A steel rail frame stands in a concrete boarding pit. Along the pit's left wall its posts must be held at floor level, and the pit's edge needs covering. One piece a year, indoors.

Zero is the axis of the entry post at the hall's floor level; y runs along the wall, away from the entry.
- Three posts, 33.7 mm in diameter, at y = 0, 1,020 and 2,040 mm.
- The wall's face is 22 mm outside the posts' axes.
- At y = −22 mm the wall turns a square corner, at y = 2,063 mm one of 31° outward, where the pit widens. Similar edge pieces meet yours at both and are welded to it.
- Nothing may stand above the hall's floor.

Someone who falls against the hand rail from inside presses the middle post outward with up to 1.4 kN at floor level. Someone who falls against it from the hall presses the post inward just as hard. The frame is welded steel, painted, and lowered in as a whole. Concrete screws of 10 mm are in stock.

Between post and wall there are only 5 mm, and that gap sets the thickness. A flat bar of 5 × 100 mm in S235 fills it, stands on edge and ends flush with the hall's floor. But that leaves only 22 − 16.85 − 5 = 0.15 mm to the concrete, and no cast wall is so true: the frame would jam on its way down. So the pit's designer is asked to set the walls 10 mm further out, and the frame isn't made until that is settled. The bar stays at 5 mm to keep that room free. Once the frame is in, the gap is shimmed at posts and screws and filled with mortar, so that the wall still backs the bar.

The posts are welded to its inner face. An outward fall presses the bar flat against the mortar and the concrete behind it, which take the 1.4 kN without bending it.

An inward fall pulls the bar off the wall. With only two screws, 833 mm apart, it would bear 1,400 N × 833 mm / 8 = 146 N m, even if both clamped it fully. With a section modulus of 417 mm³ that is 350 MPa, and S235 yields at 235 MPa. So two more screws hold the bar, 80 mm to either side of the middle post. Even if they don't clamp it at all, it bears only 1,400 N × 160 mm / 4 = 56 N m between them, which is 134 MPa.

It is sawn to 2,083 mm on its centre line, with mitres of 45° and 15.7°. Each halves its corner, so the adjoining pieces meet it edge to edge.

Four 11 mm holes take the concrete screws. Two are at 0.3 and 0.7 of the length, over 400 mm from the nearest post. The two beside the middle post have their axes 63 mm from its tube, so a tool has room there too. All four sit 75 mm below the floor, so the screws don't break out the concrete's edge. That depth is also why the bar is 100 mm high. It is painted with the frame before it goes in.

CAD program (build123d, mm):

```python
"""Left rim. x runs along the bar from the 31° corner back to the entry, y toward the posts, z up.
Zero lies on the bar's centre line at the 31° corner, 50 mm below the hall's floor."""

import math
from collections import namedtuple
from build123d import *

X, Y, Z = Vector(1, 0, 0), Vector(0, 1, 0), Vector(0, 0, 1)
Holes = namedtuple("Holes", "at along d depth thread pitch", defaults=(0, 0))  # thread: tapped depth; pitch, if fine
Section = namedtuple("Section", "w h wall corner", defaults=(0,))  # round where h is 0, solid where wall is 0
Bar = namedtuple("Bar", "section length mitres plane")


def polar(angle, radius, across=0, z=0):
    return Vector(radius, across, z).rotate(Axis.Z, angle)


def pierce(p, q, plane):
    """Where the line through p and q meets the plane."""
    return p + (q - p) * ((plane.origin - p).dot(plane.z_dir) / (q - p).dot(plane.z_dir))


def inset(corners, by):
    """An anticlockwise polygon with its edges moved inward, all alike or each by its own amount."""
    points = [Vector(p) for p in corners]
    by = by if isinstance(by, list) else [by] * len(points)
    normals = [Z.cross(q - p).normalized() for p, q in zip(points, points[1:] + points[:1])]
    moved = [pierce(points[k - 1] + normals[k - 1] * by[k - 1], p + normals[k - 1] * by[k - 1], Plane(p + normals[k] * by[k], z_dir=normals[k])) for k, p in enumerate(points)]
    return [(p.X, p.Y) for p in moved]


def bar(section, p, q, ends=None, up=Z):
    """A sawn length on the line from p to q, cut square or to two planes."""
    p, q = Vector(p), Vector(q)
    ends = ends or [Plane(end, z_dir=q - p) for end in (p, q)]
    a, b = (pierce(p, q, end) for end in ends)
    plane = Plane(a, b - a, up)
    mitres = [-math.degrees(math.atan(end.z_dir.dot(plane.y_dir) / end.z_dir.dot(plane.x_dir))) for end in ends]
    return Bar(section, (b - a).length, mitres, plane)


PITCH = {3: 0.5, 4: 0.7, 5: 0.8, 6: 1, 8: 1.25, 10: 1.5, 12: 1.75, 16: 2, 24: 3}
DECK_T = 5
DECK_W = 1015
RAIL_TUBE = Section(33.7, 0, 3.2)
RAILS = {"Left": ((0, 0), (0, 2040)), "Right": ((DECK_W, 0), (DECK_W, 2240)), "Corner": ((-25, 2110), (-235, 2455)), "End": ((-235, 2505), (565, 2900))}
PIT_SIDES = {"Entry": (RAILS["Left"][0], RAILS["Right"][0]), "Right": RAILS["Right"], "Ladder": (RAILS["Right"][1], RAILS["End"][1]), **{name: RAILS[name][::-1] for name in ("End", "Corner", "Left")}}
PIT_LINES = [(Vector(p), Vector(q)) for p, q in PIT_SIDES.values()]  # through the posts
PIT_CORNERS = [pierce(*PIT_LINES[k - 1], Plane(p, z_dir=Z.cross(q - p))) for k, (p, q) in enumerate(PIT_LINES)]
DECK = inset(PIT_CORNERS, -RAIL_TUBE.w / 2 - DECK_T)
RIM_FLAT = Section(DECK_T, 100, 0)  # edges the pit, and holds the posts at floor level
RIM_CORNERS = [Vector(*p, -RIM_FLAT.h / 2) for p in inset(DECK, DECK_T / 2)]
RIM_MITRES = [Plane(p, z_dir=Z.cross(p - q)) for p, q in zip(RIM_CORNERS, PIT_CORNERS)]
RIMS = {name: bar(RIM_FLAT, RIM_CORNERS[k], RIM_CORNERS[k + 1], [RIM_MITRES[k], RIM_MITRES[k + 1]]) for k, name in enumerate(PIT_SIDES, -len(PIT_SIDES))}
RIM_ANCHORS = {name: Holes([Vector(x, DECK_T / 2, -25) for x in (0.3 * rim.length, 0.7 * rim.length)], -Y, 11, DECK_T) for name, rim in RIMS.items()}
MIDDLE_POST = RIMS["Left"].plane.to_local_coords(Vector(0, RAILS["Left"][1][1] / 2)).X
POST_ANCHORS = Holes([Vector(MIDDLE_POST + side * 80, DECK_T / 2, -25) for side in (1, -1)], -Y, 11, DECK_T)  # keep an inward fall from bending the bar


def outline(corners, radius=0, plane=Plane.XY):
    """A polygon with rounded corners."""
    area = sum(p[0] * q[1] - p[1] * q[0] for p, q in zip(corners, [*corners[1:], corners[0]]))
    with BuildSketch(plane) as sketch:
        Polygon(*(corners if area > 0 else corners[::-1]), align=None)
        if radius:
            fillet(sketch.vertices(), radius)
    return sketch.sketch


def drill(*patterns):
    """Drills and taps the piece in work."""
    for holes in patterns:
        core = holes.d - (holes.pitch or PITCH[holes.d]) if holes.thread else holes.d
        steps = [(holes.d, holes.thread), (core, holes.thread)] if holes.thread else []
        corners = dict.fromkeys([(0, 0), (holes.d, 0), *steps, (core, holes.depth), (0, holes.depth + 0.3 * core)])
        bit = Solid.revolve(Face(Wire.make_polygon([(d / 2, 0, z) for d, z in corners])), 360, Axis.Z)
        add([Plane(p, z_dir=holes.along).location * bit for p in holes.at], mode=Mode.SUBTRACT)


def sawn(cut, *holes):
    """A length of stock along x."""
    w, h, wall, corner = cut.section
    with BuildPart() as piece:
        with BuildSketch(Plane.YZ.offset(-w)):
            for less, mode in [(0, Mode.ADD), (wall, Mode.SUBTRACT)][:2 if wall else 1]:
                if h:
                    add(outline(oblong(w - 2 * less, h - 2 * less), max(corner - less, 0)), mode=mode)
                else:
                    Circle(w / 2 - less, mode=mode)
        extrude(amount=cut.length + 2 * w)
        for x, mitre, keep in zip((0, cut.length), cut.mitres, (Keep.TOP, Keep.BOTTOM)):
            split(bisect_by=Plane(X * x, z_dir=polar(-mitre, 1)), keep=keep)
        drill(*holes)
    return piece.part


def oblong(length, width, x=0, y=0):
    return [(x + i * length / 2, y + j * width / 2) for i, j in ((-1, -1), (1, -1), (1, 1), (-1, 1))]


name = "Left"

result = sawn(RIMS[name], RIM_ANCHORS[name], POST_ANCHORS)
```
